Each of 9,000 robot joints a year is closed at the rear by a white lid, 96 mm across and 2.5 mm thick, framed in orange. This part is the frame. From the housing's flat rim as zero, the rim spans 103 to 118 mm diameter and has four M3 threads on a 111 mm circle at 45, 135, 225 and 315°. A foam gasket 1.5 mm thick lies on it and seals best at 1 mm. It spans 99 to 115.8 mm diameter and is notched at the four screws, down to 106.2 mm, so that it passes inside them. The lid's underside belongs at 2.5 mm height. The cap comes off for service, must keep out dust and splashes, and is knocked by hands and cartons but carries no other load.

The frame needs colour, a seat for the lid and a defined squeeze on the gasket. Moulded ABS gives all three in one piece, and the number pays for the mould.

The underside is recessed 1 mm for the gasket. At the four screws, pads reach down to the metal rim, so tightening cannot crush the foam further and the screws do not bend the ring. A thin lip round the outside hides the gasket.

Inside, a ledge about 2.5 mm wide carries the lid, with 0.15 mm of play round it for bonding. The upper face slopes from 2 mm height at the outer edge to 4.5 mm beside the lid, so that things slide off it.

The section grows from about 1.2 to 3.5 mm towards the lid. That is uneven for a moulding, so sink and flatness need watching in the first samples.

CAD program (OpenSCAD, mm):

```openscad
// Large cap ring.

$fn = 96;
ROUND = 360;  // facets of the large radii
eps = 0.01;

// M3 button head screws
clear = 3.4;
button_head = 5.7;

RING_EDGE = 2;
RING_HEIGHT = 4.5;
CAP_SCREW_SEAT = 1.7;
LID_SEAT = 2.5;
LID_LEDGE = 2.5;
LID_PLAY = 0.15;
GASKET_SEAT = 1;

r = 59;
lid_r = 48;

// circle of cap screws
cap_count = 4;
cap_pcd = 111;
cap_start = 45;
pad_r = r - (cap_pcd - clear) / 2 + 0.6;

cap_ring_profile = [
    [lid_r - LID_LEDGE, GASKET_SEAT],
    [r - 0.9, GASKET_SEAT],
    [r - 0.8, 0],
    [r, 0],
    [r, RING_EDGE],
    [lid_r + 1, RING_HEIGHT],
    [lid_r + LID_PLAY + 0.05, RING_HEIGHT],
    [lid_r + LID_PLAY, LID_SEAT],
    [lid_r - LID_LEDGE + 0.1, LID_SEAT]
];

// Places its children around a circle, at the angles of the cap screws.
module spots(radius) {
    for (k = [0 : cap_count - 1])
        rotate(cap_start + k * 360 / cap_count)
            translate([radius, 0])
                children();
}

// pads carry the screws' force to the rim, and set the gasket's squeeze
module pads() {
    linear_extrude(GASKET_SEAT + eps)
        intersection() {
            spots(r) circle(pad_r);
            circle(r - 0.4, $fn = ROUND);
        }
}

module screw_hole() {
    translate([0, 0, -eps])
        cylinder(d = clear, h = RING_HEIGHT + 2 * eps);
    translate([0, 0, CAP_SCREW_SEAT])
        cylinder(d = button_head + 0.4, h = RING_HEIGHT);
}

difference() {
    union() {
        rotate_extrude($fn = ROUND) polygon(cap_ring_profile);
        pads();
    }
    spots(cap_pcd / 2) screw_hole();
}
```
